The top of a service hatch in the back of a robot's skirt needs something behind it to hold it flush and take its two M4 x 10 screws, which come out at every service; 150 are needed a year. Skirt and hatch are both 3 mm ABS on one curved surface, the hatch's top edge is 853 mm above the floor, and the screws sit 843 mm up, 42 mm to either side of the middle. An electronics tray whose top is at 828 mm is drawn straight out through the opening, so nothing may hang down to that height.

Hatch and skirt must end up flush, so one rail backs both: 14 mm of its height is bonded behind the skirt, and 18 mm stands behind the hatch as its seat. Its lower edge is at 835 mm, 7 mm above the tray's path.

The surface curves both ways, and only one rail is needed per robot, so it is printed in ABS to the skirt's inner shape, with 0.1 mm for the glue. It prints standing on its lower edge.

Screws that come out at every service would soon wear out a thread in plastic. The two 5 mm holes therefore take M4 inserts, 6 mm long, and the rail is 7 mm thick to hold them over their whole length. At 120 mm wide it reaches 18 mm past each screw, so the glued half spreads the screws' pull along the skirt.

The model, in build123d:

```python
"""Upper rail."""

import functools
import math
from build123d import *

WALL = 3
BOND = 0.1  # glue line; where a liner spans a seam, the formed shells are skimmed inside to their wall
SKIRT_ROWS = ((150, 268, 266, 266, 3.2, 2.5), (250, 260, 252, 252, 3, 2.5), (355, 248, 232, 232, 2.8, 2.5), (496, 225, 201, 201, 2.55, 2.5), (587, 203, 177, 177, 2.45, 2.45),
              (676, 174, 149, 149, 2.35, 2.35), (785, 134, 113, 113, 2.3, 2.3), (860, 110, 92, 92, 2.3, 2.3), (950, 83, 68, 68, 2.3, 2.3))
HATCH_Z = 460
RAIL_HEIGHTS = (HATCH_Z - 14, 835)
RAIL_H = 32
RAIL_HALF = (96, 60)
RAIL_T = 7
RAIL_SCREWS = ([(80, 471), (-80, 471)], [(42, 843), (-42, 843)], [(111, 620)], [(-111, 620)])  # x and z; lower, upper, left and right rail
FAR = 700


def smooth(rows, count):
    """Rows at even steps, on curves that pass through the given ones without overshooting."""
    steps = [math.dist(a, b) for a, b in zip(rows, rows[1:])]
    rates = [[(v - u) / h for u, v in zip(a, b)] for a, b, h in zip(rows, rows[1:], steps)]
    slopes = [rates[0], *([2 * p * q / (p + q) if p * q > 0 else 0 for p, q in zip(a, b)] for a, b in zip(rates, rates[1:])), rates[-1]]
    out = []
    for i in range(count):
        s, k = i * sum(steps) / (count - 1), 0
        while k < len(steps) - 1 and s > steps[k]:
            s, k = s - steps[k], k + 1
        t, h = s / steps[k], steps[k]
        out.append([(1 + 2 * t) * (1 - t) ** 2 * a + t * (1 - t) ** 2 * h * p + t * t * (3 - 2 * t) * b + t * t * (t - 1) * h * q
                    for a, b, p, q in zip(rows[k], rows[k + 1], slopes[k], slopes[k + 1])])
    return out


def closed_curve(points):
    """A spline round a ring of points, as even at its start as anywhere else."""
    start = (8 * (points[1] - points[-1]) - (points[2] - points[-2])) / 12
    return Wire([Edge.make_spline([*points, points[0]], tangents=[start, start], parameters=list(range(len(points) + 1)), scale=False)])


def skin(rings, inset, creases=0):
    """A solid lofted through closed rings of points, each point set in by inset, square to the surface; straight between its first rings, the creases."""
    wires, n = [], len(rings[0])
    for k, ring in enumerate(rings):
        before, after = rings[max(k - 1, 0)], rings[min(k + 1, len(rings) - 1)]
        rounds = [ring[(i + 1) % n] - ring[i - 1] for i in range(n)]
        moves = [way.cross(b - a).normalized() * inset for way, a, b in zip(rounds, before, after)]
        if 0 < k <= creases:  # mitred
            pairs = [(way.cross(p - a).normalized(), way.cross(b - p).normalized()) for way, a, p, b in zip(rounds, before, ring, after)]
            moves = [(u + v) * (inset / (1 + u.dot(v))) for u, v in pairs]
        if k <= creases or k == len(rings) - 1:  # these rings stay flat
            axis = (ring[n // 4] - ring[0]).cross(ring[n // 2] - ring[0]).normalized()
            mean = sum(m.dot(axis) for m in moves) / n
            moves = [m + axis * (mean - m.dot(axis)) for m in moves]
        wires.append(closed_curve([p - m for p, m in zip(ring, moves)]))
    if not creases:
        return Solid.make_loft(wires)
    bands = [Shell.make_loft(pair, ruled=True) for pair in zip(wires, wires[1:creases + 1])] + [Shell.make_loft(wires[creases:])]
    return Solid(Shell([Face(wires[0]), *(band.face() for band in bands), Face(wires[-1])])).fix()


def ring_at(row, n=28):
    """Points round one row of an upright shell."""
    z, half_width, front, back, fullness = row[:5]
    points = []
    for i in range(n):
        c, s = math.cos(math.tau * (i + 0.5) / n), math.sin(math.tau * (i + 0.5) / n)
        exponent = fullness + (row[-1] - fullness) * c ** 4
        r = (abs(c) ** exponent + abs(s) ** exponent) ** (-1 / exponent)
        points.append(Vector(half_width * r * c, (back if s > 0 else front) * r * s, z))
    return points[6:] + points[:6]


@functools.cache
def upright(rows, inset=0, count=18):
    return skin([ring_at(row) for row in smooth(rows, count)], inset)


def between(x=(-FAR, FAR), y=(-FAR, FAR), z=(0, 3 * FAR)):
    """The room between three pairs of planes."""
    return Solid.make_box(x[1] - x[0], y[1] - y[0], z[1] - z[0], Plane((x[0], y[0], z[0])))


def land_on(body, start, way):
    """The plane that touches body where a ray from start leaves it; its normal points outward."""
    point, normal = max(body.find_intersection_points(Axis(start, way)), key=lambda hit: hit[0].dot(Vector(way)))
    return Plane(point, z_dir=normal)


def peg(plane, d, z0, z1):
    """A cylinder on a plane's normal, from z0 to z1."""
    return Solid.make_cylinder(d / 2, z1 - z0, plane.offset(z0))


def skirt_body(inset=0):
    return upright(SKIRT_ROWS, inset)


@functools.cache
def rail_lands(k):
    return [land_on(skirt_body(), (x, 0, z), (0, 1, 0)) for x, z in RAIL_SCREWS[k]]


def skirt_liner(thickness, **room):
    """A patch that is bonded to the inside of the skirt."""
    return (skirt_body(WALL + BOND) & between(**room)) - skirt_body(WALL + BOND + thickness)


k = 1

with BuildPart() as rail:
    add(skirt_liner(RAIL_T, x=(-RAIL_HALF[k], RAIL_HALF[k]), y=(0, FAR), z=(RAIL_HEIGHTS[k], RAIL_HEIGHTS[k] + RAIL_H)))
    add([peg(land, 5, -15, 0) for land in rail_lands(k)], mode=Mode.SUBTRACT)

result = rail.part
```
